- Clear cover of the right headlamp on a toy car's bonnet.
- View along the lamp's axis, which points 47° outward from straight ahead and 25° up. Coordinates are u (outward and back) and v (up), in mm.
- The bonnet is curved here, with a 2.6 mm wall. Midway through the wall, its window lies roughly within the corners -40/-56, -18/-42, 3/-8, 49/34, 80/63, 56/56, -5/26 and -37/-14, which are cut off. It is cut straight across the car, so at the outer skin its lower outer edge lies about 2.3 mm outside the line of these corners.
- Behind the wall and 0.1 mm clear of it, a reflector has two cups of 5.6 mm bore at -32/-41 and 35/35. Their floors are 9.5 mm under the bonnet's outer skin and have 3.2 mm holes.
- It sits on an exposed corner that meets furniture and cartons.
- A 5 mm LED shines through it.
- 20,000 a year.

An exposed corner calls for a clear plastic that doesn't splinter, so I take polycarbonate over acrylic.

The lens lies on the outside of the bonnet rather than in the window. A knock then presses it onto the skin instead of pushing it through. At the skin its outline reaches past the window by about 1.3 mm at the lower outer edge and about 5 mm at the upper inner edge. That covers the cut edge, which still shows through the clear shell. The bend in the lower outer edge, near 5/-11, is a weak spot. The window's corner at 3/-8 points inward, so cutting it off widens the window, and the lens's outline ends about level with the window's edge there. Before the mould is cut, the lens's outline must be moved out by 1.5 mm at this bend. The model below still lacks that. The shell follows the bonnet's curve with a gap of 0.1 mm, which the screws close, is 1.9 mm thick and stands about 2 mm proud.

Two posts, 5.2 mm thick at their tips, reach through the window into the reflector's cups. Small screws from behind pull lens and reflector together with the bonnet's wall between them, so no screw head shows from outside and no glue is needed. The posts and the screws' tips do show through the clear shell.

The posts are 0.5 mm too short to reach the cups' floors. Full-length posts would meet the floors while 0.1 mm was still open on each side of the wall, and the lens would rattle. With the shorter ones the screws clamp the wall, and about 0.3 mm stays open at each floor.

The posts stand over 2 mm clear of the window's edge, so on their own they would let the lens slide further than its 1.3 mm overlap. Four ribs on the shell's back, each 6 mm long, 1 mm thick and 1.5 mm deep, therefore reach into the window along the lamp's axis. Where each comes closest to its edge, it is 0.2 to about 0.8 mm clear, which keeps the lens over the window except at the bend. They can't follow the slanted cut, because at the upper inner edge they would then catch in the mould and on the wall. Like the posts, they show through the clear shell.

Posts, ribs and edges all run along the lamp's axis. The mould opens that way, without slides.

Left plain, the upper rear tip would be a sharp 26° corner that stands 2 mm proud, within a child's reach. So the outline's corners are rounded to 2 mm, the blunt ones to more, and the outer rim to 0.5 mm. This takes 7 mm off the tip, which still reaches over 10 mm past the window.

The part in FreeCAD (millimetres):

```python
"""Right head lens, drawn as the left one and mirrored.

X runs to the toy's left, Y to its rear and Z up from the ground. The brief's u and v start at LAMP_AT, mirrored to the right side.
"""

import math
import FreeCAD as App
import Part
from FreeCAD import Vector

LEFT = Vector(1, 0, 0)
CORE_DRAFT = 0.6  # degrees on bosses, wells and ribs
SMALL = (2.9, 9.5, 5.5, 2.4, 2.3, 3.2, 2)
BONNET_WALL = 2.6
FLANK = {
    760: [(0, -556), (55, -539), (115, -507), (164, -478), (203, -433), (224, -386), (233, -335), (235, -260), (234, -160)],
    805: [(0, -549), (55, -531), (114, -499), (161, -473), (198, -430), (221, -383), (232, -333), (234, -260), (233, -160)],
    848: [(0, -540), (55, -521), (111, -488), (152, -461), (185, -421), (212, -377), (228, -328), (233, -258), (232, -160)],
    890: [(0, -522), (54, -498), (104, -458), (143, -416), (178, -378), (205, -340), (222, -296), (229, -240), (231, -160)],
    938: [(0, -486), (52, -456), (95, -412), (131, -367), (165, -327), (193, -292), (211, -258), (222, -215), (227, -160)],
    995: [(0, -430), (48, -396), (83, -350), (112, -308), (138, -272), (160, -244), (177, -218), (190, -190), (199, -160)],
}
LAMP_AT, LAMP_WAY = Vector(175, -425, 850), Vector(0.66, -0.62, 0.42).normalize()
LAMP = [(162, -474, 792), (182, -452, 812), (186, -428, 843), (200, -378, 878), (207, -326, 908), (184, -358, 897), (157, -418, 874), (156, -462, 842)]
LAMP_JOINTS = [(169, -463, 815), (183, -385, 879)]
CORNER, RIM = 2, 0.5  # rounds of the outline's corners and of the outer rim
POST_GAP = 0.5  # from a post to its cup's floor, so that the screws clamp the bonnet's wall
WINDOW_INSET, RIB_END = 3.6, 1.4  # how far the bonnet's window lies within LAMP, and how deep under the skin the ribs end


def flipped(corners):
    return [Vector(-c.x, c.y, c.z) for c in corners]


def rod(at, way, d, start, end, draft):
    """A round pin along way from start to end, d across at its start and growing with the draft."""
    length = end - start
    return Part.makeCone(d / 2, d / 2 + length * math.tan(math.radians(draft)), length, at + way * start, way)


def pilot(at, way, screw, depth):
    """The tapered hole in which a screw cuts its thread."""
    return rod(at, way, screw[4] + 0.1, -1, depth, -CORE_DRAFT)


def boss(at, way, screw, length):
    """The boss that a screw driven along way goes into; its tip lies at the joint."""
    return rod(at, way, max(screw[4] + screw[0], 5), 0, length, CORE_DRAFT).cut(pilot(at, way, screw, length + 1))


def within(solids, body):
    return [s for solid in solids for s in solid.common(body).Solids]


def inset(outline, by):
    """An outline, anticlockwise about the lamp's axis, with each side moved inward."""
    sides = [(q - p).normalize() for p, q in zip(outline, outline[1:] + outline[:1])]
    out = []
    for k, p in enumerate(outline):
        a, b = sides[k - 1], sides[k]
        turn = a.cross(b).dot(LAMP_WAY)
        out.append(p + (b - a) * (by / turn))
    return out


def flank(wall):
    """All that lies within the bonnet's sides and nose, or so deep under them."""
    rows, sections = [[Vector(x, y, z) for x, y in half] for z, half in FLANK.items()], []
    for k, row in enumerate(rows):
        half = []
        for i, p in enumerate(row):
            along = row[min(i + 1, len(row) - 1)] - row[i - 1] if i else LEFT
            normal = along.cross(rows[min(k + 1, len(rows) - 1)][i] - rows[max(k - 1, 0)][i]).normalize()
            out = Vector(normal.x, normal.y, 0)
            half.append(p - out * (wall / out.Length**2))
        points = flipped(half[:0:-1]) + half
        curve = Part.BSplineCurve()
        curve.interpolate(Points=points, Parameters=[float(i) for i in range(len(points))])
        sections.append(Part.Wire([curve.toShape(), Part.makeLine(points[-1], points[0])]))
    return Part.makeLoft(sections, True, False, False, 8)


def lamp_outline():
    """The headlamp's corners, brought along its axis into the plane through LAMP_AT."""
    return [p - LAMP_WAY * (p - LAMP_AT).dot(LAMP_WAY) for p in map(Vector, LAMP)]


def rounded(outline, radius):
    """The outline with rounded corners; blunt ones get a larger radius, so that each round takes at least 1 mm of both sides."""
    rounds = []
    for a, p, b in zip(outline[-1:] + outline, outline, outline[1:] + outline[:1]):
        way, on = (p - a).normalize(), (b - p).normalize()
        turn = math.acos(way.dot(on))
        cut = max(radius * math.tan(turn / 2), 1)
        rounds.append((p - way * cut, p + (on - way).normalize() * (cut * math.tan(turn / 4)), p + on * cut))
    edges = []
    for c, d in zip(rounds, rounds[1:] + rounds[:1]):
        edges += [Part.Arc(*c).toShape(), Part.makeLine(c[2], d[0])]
    return Part.Wire(edges)


def lamp_prism():
    """The headlamp's outline, rounded at its corners, drawn through the bonnet's corner."""
    outline = [p - LAMP_WAY * 48 for p in lamp_outline()]
    return Part.Face(rounded(outline, CORNER)).extrude(LAMP_WAY * 75)


def lamp_point(near, depth, way=LAMP_WAY):
    """Where the lamp's axis, or another way, through near meets the flank at that depth."""
    line = Part.makeLine(near - way * 200, near + way * 200)
    return max((v.Point for v in line.common(flank(depth)).Vertexes), key=way.dot)


REFLECTOR_DEPTH = (BONNET_WALL + 0.1, BONNET_WALL + 1.9)


def lamp_joints():
    return [lamp_point(Vector(near), REFLECTOR_DEPTH[1] + 5) for near in LAMP_JOINTS]


def window_ribs():
    """Ribs along the lamp's axis, inside every other side of the bonnet's window, which is cut along X."""
    way, ribs = LAMP_WAY, []
    rim = inset(lamp_outline(), WINDOW_INSET)
    for p, q in list(zip(rim, rim[1:] + rim[:1]))[1::2]:
        along = (q - p).normalize()
        inward = way.cross(along)
        a, b = (lamp_point(p + (q - p) * t, BONNET_WALL / 2) for t in (0.25, 0.75))
        # the cut slants across the rib, which stands where the cut reaches furthest in; the window's draft keeps it clear
        edge = max((lamp_point(a + (b - a) * 0.3, depth, LEFT) for depth in (0, RIB_END)), key=inward.dot)
        rib = Part.makeBox(6, 1, 12)
        rib.Placement = App.Placement(edge - along * 3 - way * 6, App.Rotation(along, inward, way, "ZXY"))
        ribs.append(rib.cut(flank(RIB_END)))
    return ribs


def head_lens():
    way = LAMP_WAY
    lens = flank(-2).common(lamp_prism())
    skin = max(lens.Faces, key=lambda f: f.CenterOfMass.dot(way))
    lens = lens.makeFillet(RIM, skin.Edges)
    lens = lens.cut(flank(-0.1))
    posts = [boss(at + way * POST_GAP, way, SMALL, 16) for at in lamp_joints()]
    return lens.multiFuse(within(posts + window_ribs(), flank(-1)))


result = head_lens().mirror(Vector(0, 0, 0), LEFT)
Part.show(result)
```
